Under the front end of a robot's arm a reducer sits in a 116 mm bore, and a cover must keep dust out of it and fingers off it. With the tool axis as datum and x pointing forward, a 68 mm flange turns through the cover's plane on the axis, two 16 mm rods slide through it at x = −62, y = ±44, and M4 threads wait at x = −72, y = ±18 and x = −40, y = ±55. The arm's flat underside ends in a 65.7 mm radius round the axis, and a neighbouring cover begins at x = −80; 200 a year, with no load but handling.

With no load to carry, 1.5 mm aluminium sheet will do, laser-cut flat, tumbled and powder coated. It needs no bend and no tool of its own.

The front follows the arm's nose at 63 mm radius. That overlaps the reducer's bore by 5 mm and stays 2.7 mm inside the arm's edge. The rear is square at x = −79, which leaves a 1 mm joint to the next cover.

Moving pieces get holes 2 mm larger than themselves: 70 mm for the turning flange and 18 mm for each rod. A gap of 1 mm all round avoids rubbing and still keeps most dirt out.

All four screws lie behind the axis. In front, the arm's rim between bore and edge is under 8 mm wide, too narrow for an M4 thread with sound walls.

The model, in build123d:

```python
"""Nose cover. The tool axis stands at x = LINK, y = 0, not at the origin."""

from build123d import *

LINK = 600
CLEAR = {3: 3.4, 4: 4.5, 5: 5.5, 6: 6.6, 8: 9, 10: 11, 12: 13.5}
SKIN = 1.5
ROD_X, ROD_Y, ROD_D = 538, 44, 16
NOSE_COVER_X = 521
UNDER_HALF = 63
NOSE_COVER_SCREWS = [(x, side * y) for x, y in ((528, 18), (560, 55)) for side in (-1, 1)]
SLEEVE_FLANGE = 68
UP = (Align.CENTER, Align.CENTER, Align.MIN)
AXIS = [(0, 0)]
RODS = [(ROD_X, -ROD_Y), (ROD_X, ROD_Y)]


def on_top(points, z):
    return [Pos(x, y, z) for x, y in points]


def boss(d, z0, z1, points=AXIS, mode=Mode.ADD):
    with Locations(*on_top(points, min(z0, z1))):
        Cylinder(d / 2, abs(z1 - z0), align=UP, mode=mode)


def bore(d, z0, z1, points=AXIS):
    boss(d, z0, z1, points, Mode.SUBTRACT)


def nose_plate(x, half, thick):
    """Square at x, round about the tool axis."""
    with BuildSketch() as plan:
        with BuildLine():
            Polyline((LINK, half), (x, half), (x, -half), (LINK, -half))
            ThreePointArc((LINK, -half), (LINK + half, 0), (LINK, half))
        make_face()
    extrude(plan.sketch, thick, dir=(0, 0, 1))


with BuildPart() as cover:
    nose_plate(NOSE_COVER_X, UNDER_HALF, SKIN)
    bore(SLEEVE_FLANGE + 2, 0, SKIN, [(LINK, 0)])
    bore(ROD_D + 2, 0, SKIN, RODS)
    bore(CLEAR[4], 0, SKIN, NOSE_COVER_SCREWS)

result = cover.part
```
